Two rails a year, one on each side of the gimbal that holds a hopping robot's leg. The second is the same piece turned half a turn. Distances are from mid-length.

- Ends: the end beams' faces are at ±275.5 mm. A 12.7 mm square plug reaches in as far as ±211, held by an M3 screw from above at ±225.
- Gimbal supports: ears 12 mm high enter 14.5 mm deep from the inner side, between 51 and 83 mm on each side, held by M3 screws from above at ±57.
- Braces: an M3 screw crosses the rail from its outer side at ±220.
- Hose or leads enter and leave from below through 36 x 12 mm grommets, at 112 and 182 mm toward one end.
- Underneath, M3 screws at ±11 and 30 mm hold a sensor and a clip.
- Landing: 163 N upward at ±80, carried to the beams at ±285.

The rail has to take plugs in its ends, ears in its side and cables along its inside, so it is a tube: 19 x 3 mm square, 551 mm long, 6061-T6. It is sawn and milled on all four faces.

Each ear slot is 36 x 12.9 mm. The ears take 32 mm, and the other 4 mm keeps the slot's 2 mm corner radii clear of them. The slot opens only the inner wall, so top and bottom, which carry the bending, lose no more than a screw hole there.

Cable openings are cut at both ends, though each rail uses one end. That lets the same piece fit either side. They are the weakest sections: the bottom wall loses 12 of its 19 mm. At 100 mm from the middle the moment is 163 N × 185 mm = 30 N m, and the stress about 60 MPa. The alloy yields near 275 MPa.

The small equipment screws into M3 threads in the bottom wall.

The part in CadQuery (millimetres):

```python
"""Rail. Along x, its inner face toward -y."""

import cadquery as cq

CLEAR = {3: 3.4, 4: 4.5, 5: 5.5}
SINK_D = 6.8  # countersink for ISO 10642 M3
HALF = 300
POST = 30
POST_AT = HALF - POST / 2
TUBE = 19
TUBE_WALL = 3
TUBE_IN = TUBE - 2 * TUBE_WALL
RAIL_L = 2 * POST_AT - TUBE
RAIL_SCREW_X, EAR_SCREW_X = 225, 57
MORTISE_R, MORTISE_H = 2, 12.9
CABLE_WAYS, CABLE_WAY_L, CABLE_WAY_W = (112, 182), 36, 12
BRACE_X = 220
SUPPORT_X = 77
SUPPORT_T = 6
EAR_L = 26
EAR_SLOT_X, EAR_SLOT_L = SUPPORT_X + (SUPPORT_T - EAR_L) / 2, EAR_L + SUPPORT_T + 2 * MORTISE_R
IMU_SCREWS = (-11, 11)
HIP_CLIP_X = 30

ear_slots = (
    cq.Workplane("XZ", origin=(0, -TUBE / 2, 0))
    .pushPoints([(side * EAR_SLOT_X, (TUBE_IN - MORTISE_H) / 2) for side in (-1, 1)])
    .rect(EAR_SLOT_L, MORTISE_H)
    .extrude(-TUBE_WALL)
    .edges("|Y")
    .fillet(MORTISE_R)
)

rail = (
    cq.Workplane("YZ")
    .rect(TUBE, TUBE)
    .rect(TUBE_IN, TUBE_IN)
    .extrude(RAIL_L / 2, both=True)
    .cut(ear_slots)
)
rail = (
    rail.copyWorkplane(cq.Workplane("XY", origin=(0, 0, -TUBE / 2)))
    .pushPoints([(side * x, 0) for side in (-1, 1) for x in CABLE_WAYS])
    .slot2D(CABLE_WAY_L, CABLE_WAY_W)
    .pushPoints([(x, 0) for x in (*IMU_SCREWS, HIP_CLIP_X)])
    .circle(3 / 2)
    .cutBlind(TUBE_WALL)
)
rail = (
    rail.copyWorkplane(cq.Workplane("XY", origin=(0, 0, TUBE / 2)))
    .pushPoints([(side * x, 0) for side in (-1, 1) for x in (EAR_SCREW_X, RAIL_SCREW_X)])
    .cskHole(CLEAR[3], SINK_D, 90, depth=TUBE_WALL)
)
rail = (
    rail.copyWorkplane(cq.Workplane("ZX", origin=(0, TUBE / 2, 0)))
    .pushPoints([(0, side * BRACE_X) for side in (-1, 1)])
    .cskHole(CLEAR[3], SINK_D, 90, depth=TUBE)
)

result = rail
```
